In a robot's forearm drive this part carries torque from a belt pulley to a hollow reducer's input, turning at up to 2,450 rpm with a peak of 7.7 N m, round a fixed cable guide 55.8 mm across. From the reducer's input face, which is 86 mm across with a 64 mm register 3.5 deep and four M4 threads on a 77 mm circle, a 65 × 85 × 10 ball bearing sits from 119 to 129 mm and a pulley of 64 mm bore from 131 to 150, driven by a key 5 wide, 3 high and 16 long. Bearing and pulley are fitted from the pulley's end after the rest is in place; 200 a year.

Everything slides on from one end, so the outside only steps down toward it: 69 mm for the body, 65 for the bearing, 64 for the pulley. The step from 69 to 65 is the bearing's shoulder. At the other end an 86 mm flange, 5 thick, takes the four M4 screws, and a 3 mm spigot centres it in the reducer.

The bore is 58 mm throughout and clears the still cable guide by 1.1 mm all round. That leaves a wall of only 3 mm under the pulley. The shallow key needs a seat 1.9 deep, with 1.1 mm of metal below it. The peak torque puts 240 N on the key, about 12 MPa on the seat's side, which 7075-T6 bears easily.

Aluminium also keeps the spinning mass low. The part is turned from tube, so little is bored away, then drilled, and the keyseat is milled.

The part in build123d (millimetres):

```python
"""J4 input tube."""

import math
from typing import NamedTuple
from build123d import *

class Holes(NamedTuple):
    """Like holes in one face. way: the side they are cut from; level: the face's place on that axis; spots: on the other two axes."""
    kind: str  # seat (milled bore), drill (through), sink (flat counterbore), tap, ream, dowel (reamed down to the drill's point), way (a blind drilled passage)
    way: str
    level: float
    spots: list
    d: float
    depth: float
    through: bool = False
    lead: float = 0  # lead-in chamfer


def polar(radius, angle, at=(0, 0)):
    return at[0] + radius * math.cos(math.radians(angle)), at[1] + radius * math.sin(math.radians(angle))


def ring(circle, count, first=0, at=(0, 0)):
    """Spots on a bolt circle."""
    return [polar(circle / 2, first + 360 * k / count, at) for k in range(count)]


def turns(corners):
    """For each corner: its point, radius, the directions in and out, and the turn in radians (left is positive)."""
    points = [Vector(c[0], c[1]) for c in corners]
    for k, here in enumerate(points):
        before, after = (here - points[k - 1]).normalized(), (points[(k + 1) % len(points)] - here).normalized()
        yield here, (corners[k][2] if len(corners[k]) > 2 else 0), before, after, math.atan2(before.cross(after).Z, before.dot(after))


WAYS = {"+X": (1, 0, 0), "-X": (-1, 0, 0), "+Y": (0, 1, 0), "-Y": (0, -1, 0), "+Z": (0, 0, 1), "-Z": (0, 0, -1)}
PITCH = {3: 0.5, 4: 0.7, 5: 0.8, 6: 1, 8: 1.25, 10: 1.5, 12: 1.75, 16: 2, 20: 2.5}
CLEAR = {3: 3.4, 4: 4.5, 5: 5.5, 6: 6.6, 8: 9, 10: 11, 12: 13.5, 16: 17.5}
TAP_RUNOUT = 2  # pitches of drilled hole under a blind thread
DRILL_POINT = 140
PLAY = 0.04
WORLD = Location()


class Reducer(NamedTuple):
    """Output face at z = 0, body toward -z. The case has a pilot on each side of its flange."""
    outside: float
    pilot: float
    front: float  # output face to flange
    flange: float
    length: float
    case_bolts: list
    case_screw: int
    output: float
    output_bolts: list
    output_screw: int
    core: float  # the input part's diameter inside the output
    bore: float = 0
    opening: float = 0

    @property
    def back(self):
        return self.front + self.flange

    @property
    def output_holes(self):
        return Holes("tap", "+Z", 0, self.output_bolts, self.output_screw, 2 * self.output_screw)


WAVE_32 = Reducer(132, 110, 19, 14, 48, ring(122, 8, 22.5), 5, 100, ring(70, 8, 22.5), 5, 86, 58)
J4_INPUT_HOLES = Holes("tap", "-Z", -WAVE_32.length - 4, ring(77, 4), 4, 8)
J4_SPIGOT = 64
SPIGOT_DEPTH = 3
ELBOW_BACK = -82
J4_FACE = -263
J4_BEARING = (65, 85, 10)
J4_TUBE_Y = J4_FACE - J4_INPUT_HOLES.level
J4_SHOULDER = ELBOW_BACK - J4_BEARING[2] - J4_TUBE_Y
J4_TUBE = [(WAVE_32.bore, -SPIGOT_DEPTH, 0.5), (J4_SPIGOT - PLAY, -SPIGOT_DEPTH, 0.5), (J4_SPIGOT - PLAY, 0), (WAVE_32.core, 0, 0.5), (WAVE_32.core, 5, 0.5), (69, 5), (69, J4_SHOULDER),
           (J4_BEARING[0] + 0.02, J4_SHOULDER), (J4_BEARING[0] + 0.02, J4_SHOULDER + 10, 0.3), (64 - PLAY, J4_SHOULDER + 10), (64 - PLAY, J4_SHOULDER + 32, 0.5), (WAVE_32.bore, J4_SHOULDER + 32, 0.5)]
J4_TUBE_HOLES = [Holes("drill", "-Z", 0, J4_INPUT_HOLES.spots, CLEAR[4], 5)]
J4_BELT_Z, J4_PULLEY_BORE = 11, 64
J4_KEY, J4_KEY_SEAT = (5, 3, 16), 1.9  # DIN 6885-3, for thin walls: width, height, length; 240 N at J4's peak put 20 MPa on the hub
J4_KEY_Z, J4_KEY_FLOOR = J4_SHOULDER + J4_BEARING[2] + J4_BELT_Z, (J4_PULLEY_BORE - PLAY) / 2 - J4_KEY_SEAT


def point(axis, level, a, b):
    """The point at this level on the axis; a and b lie on the other two, in the order x, y, z."""
    return {"X": (level, a, b), "Y": (a, level, b), "Z": (a, b, level)}[axis[-1]]


def facing(way, level, at=(0, 0), turn=0):
    """A place on a face, with its z pointing that way."""
    return Plane(point(way, level, *at), x_dir=(0, 1, 0) if way[1] == "X" else (1, 0, 0), z_dir=WAYS[way]).location * Rot(0, 0, turn)


def on(axis, level, sketch):
    """The sketch laid square to an axis, looking along it."""
    return {"X": Plane.YZ.offset(level), "Y": Plane.XZ.offset(-level), "Z": Plane.XY.offset(level)}[axis].location * (-sketch if axis == "Y" else sketch)


def outline(corners):
    """A sketch of straight lines through corners (a, b, radius), each rounded by its radius."""
    stops = []
    for here, radius, before, after, turn in turns(corners):
        back = radius * abs(math.tan(turn / 2))
        crown = here + (after - before).normalized() * radius * (1 / math.cos(turn / 2) - 1) if radius else None
        stops.append((here - before * back, crown, here + after * back))
    edges = []
    for (start, crown, end), following in zip(stops, stops[1:] + stops[:1]):
        edges += [Edge.make_three_point_arc(start, crown, end)] if crown is not None else []
        edges += [Edge.make_line(end, following[0])] if (following[0] - end).length > 1e-6 else []
    face = Face(Wire(edges))
    return face if face.normal_at().Z > 0 else -face


def hull(*circles):
    """A sketch round circles (a, b, radius) that are given anticlockwise, with tangents between them."""
    normals = [math.degrees(math.atan2(q[1] - p[1], q[0] - p[0]) - math.acos((p[2] - q[2]) / math.dist(p[:2], q[:2]))) for p, q in zip(circles, circles[1:] + circles[:1])]
    edges = []
    for k, (p, q) in enumerate(zip(circles, circles[1:] + circles[:1])):
        first, sweep = normals[k - 1], (normals[k] - normals[k - 1]) % 360
        edges += [Edge.make_three_point_arc(*(polar(p[2], first + sweep * f, p) for f in (0, 0.5, 1))), Edge.make_line(polar(p[2], normals[k], p), polar(q[2], normals[k], q))]
    return Face(Wire(edges))


def chamfered(steps):
    """A turned section (diameter, height, chamfer) as points (radius, height)."""
    points = []
    for here, size, before, after, _ in turns([(s[0] / 2, *s[1:]) for s in steps]):
        points += [here - before * size, here + after * size] if size else [here]
    return [(p.X, p.Y) for p in points]


def profile(steps, place=WORLD):
    """The sketch of a turned section, beside the z axis of its place."""
    return place * (Plane.XZ.location * outline(chamfered(steps)))


def hole_section(holes):
    d, depth = holes.d, holes.depth
    mouth = [(0, 0), (d + 2 * holes.lead, 0), (d, -holes.lead)] if holes.lead else [(0, 0), (d, 0)]
    if holes.kind in ("tap", "ream") and not holes.through:
        core, more = (d - PITCH[d], TAP_RUNOUT * PITCH[d]) if holes.kind == "tap" else (d - 0.2, 1)
        return mouth + [(d, -depth), (core, -depth), (core, -depth - more), (0, -depth - more - core / 2 / math.tan(math.radians(DRILL_POINT / 2)))]
    return mouth + [(d, -depth), (0, -depth - (holes.kind in ("dowel", "way")) * d / 2 / math.tan(math.radians(DRILL_POINT / 2)))]


def cut_holes(*patterns):
    """The hole feature: cuts each pattern from the piece that is being built."""
    tools = [(holes, Solid.revolve(profile(hole_section(holes)), 360, Axis.Z)) for holes in patterns]
    if tools:
        add([facing(holes.way, holes.level, at) * tool for holes, tool in tools for at in holes.spots], mode=Mode.SUBTRACT)


def j4_key_ends(middle=0):
    width, _, length = J4_KEY
    return ring(length - width, 2, 90, (0, middle))


with BuildPart() as tube:
    revolve(profile(J4_TUBE), Axis.Z)
    extrude(on("Y", -J4_KEY_FLOOR, hull(*[(*at, J4_KEY[0] / 2) for at in j4_key_ends(J4_KEY_Z)])), -J4_KEY[1], mode=Mode.SUBTRACT)
    cut_holes(*J4_TUBE_HOLES)

result = tube.part
```
